- Feeds wash water to six nozzles along a roller brush.
- Length between the guard's end faces: 1,436 mm. All positions are from the feed end.
- Nozzles clip round a 16 mm pipe at 93, 343, 593, 843, 1,093 and 1,343 mm. The feed clips on at 28 mm, turned 135 degrees anticlockwise from the nozzles as seen from the feed end.
- Guard ribs carry it in 16.3 mm holes, at most 434 mm apart; it slides in from one end.
- Water: 9.6 l/min at 3 bar, 4 bar at most. All nozzles should spray alike.
- Both ends must open for flushing out grit.
- 100 a year.

Pressure asks little of this pipe; its ends ask more. With a 3 mm wall the bore is 10 mm, which leaves metal for an M12 x 1 thread at each end and 2 mm of wall outside it. A 2 mm wall would have a 12 mm bore and no metal for that thread. Screw plugs then open both ends for flushing.

The bore is also wide enough. All 9.6 l/min enter at 2 m/s, and the loss along the pipe stays near 0.03 bar, about 1 % of the supply, so the last nozzle sprays like the first.

Stock 6063 tube is sawn, drilled through one wall with six 4 mm holes and one of 8 mm, and threaded. Nothing stands out from its surface, so it slides through all the ribs.

The model, in build123d:

```python
"""Spray pipe."""

import math
from functools import cache
from build123d import *

ARM_T = 16
ARM_COVER_T = 2
GUARD_LS = (450, 250)
GUARD_PORT = (24, 18, 28)
PIPE_D = 16
PIPE_WALL = 3
PIPE_PLUG = (12, 8)  # M12 x 1
BRUSH_W = 2 * sum(GUARD_LS) + 2 * (ARM_T + ARM_COVER_T)
NOZZLE_YS, NOZZLE_ANGLE, FEED_Y = (-625, -375, -125, 125, 375, 625), 225, BRUSH_W / 2 - GUARD_PORT[2]
X, Y, Z = Vector(1, 0, 0), Vector(0, 1, 0), Vector(0, 0, 1)
UP = (Align.CENTER, Align.CENTER, Align.MIN)
CUT = Mode.SUBTRACT
PITCH = {3: 0.5, 4: 0.7, 5: 0.8, 6: 1, 8: 1.25, 10: 1.5, 12: 1.75}


def at(x, y, z, up=Z, along=None):
    """A place whose z points along up, and whose x points along along."""
    up = Vector(up).normalized()
    return Location(Plane((x, y, z), x_dir=along or (Y if abs(up.X) > 0.9 else X - up * up.X), z_dir=up))


def polar(r, angle, centre=(0, 0)):
    return centre[0] + r * math.cos(math.radians(angle)), centre[1] + r * math.sin(math.radians(angle))


def heading(angle):
    return Vector(*polar(1, angle))


def rod(d, z0, z1, mode=Mode.ADD):
    with Locations((0, 0, z0)):
        Cylinder(d / 2, z1 - z0, align=UP, mode=mode)


def tap_drill(d, pitch=None):
    return round(d - (pitch or PITCH[d]) + 0.01, 1)


def tube(d, wall, length):
    with BuildPart() as part:
        with BuildSketch():
            Circle(d / 2)
            Circle(d / 2 - wall, mode=CUT)
        extrude(amount=length)
    return part.part


PIPE_PORTS = [*[(y, NOZZLE_ANGLE, 4) for y in NOZZLE_YS], (FEED_Y, 90, 8)]  # y, angle, diameter
PIPE_ENDS = [at(0, 0, 0, -Z), at(0, 0, BRUSH_W)]


def on_pipe(y, angle):
    return at(0, 0, BRUSH_W / 2 - y, heading(angle), Z)


@cache
def make_spray_pipe():
    with BuildPart() as part:
        add(tube(PIPE_D, PIPE_WALL, BRUSH_W))
        with Locations(*PIPE_ENDS):
            rod(PIPE_PLUG[0], -PIPE_PLUG[1] - 2, 0, CUT)
            rod(tap_drill(PIPE_PLUG[0], 1), -PIPE_PLUG[1] - 5, 0, CUT)
        for y, angle, d in PIPE_PORTS:
            with Locations(on_pipe(y, angle)):
                rod(d, 0, PIPE_D, CUT)
    return part.part


result = make_spray_pipe()
```
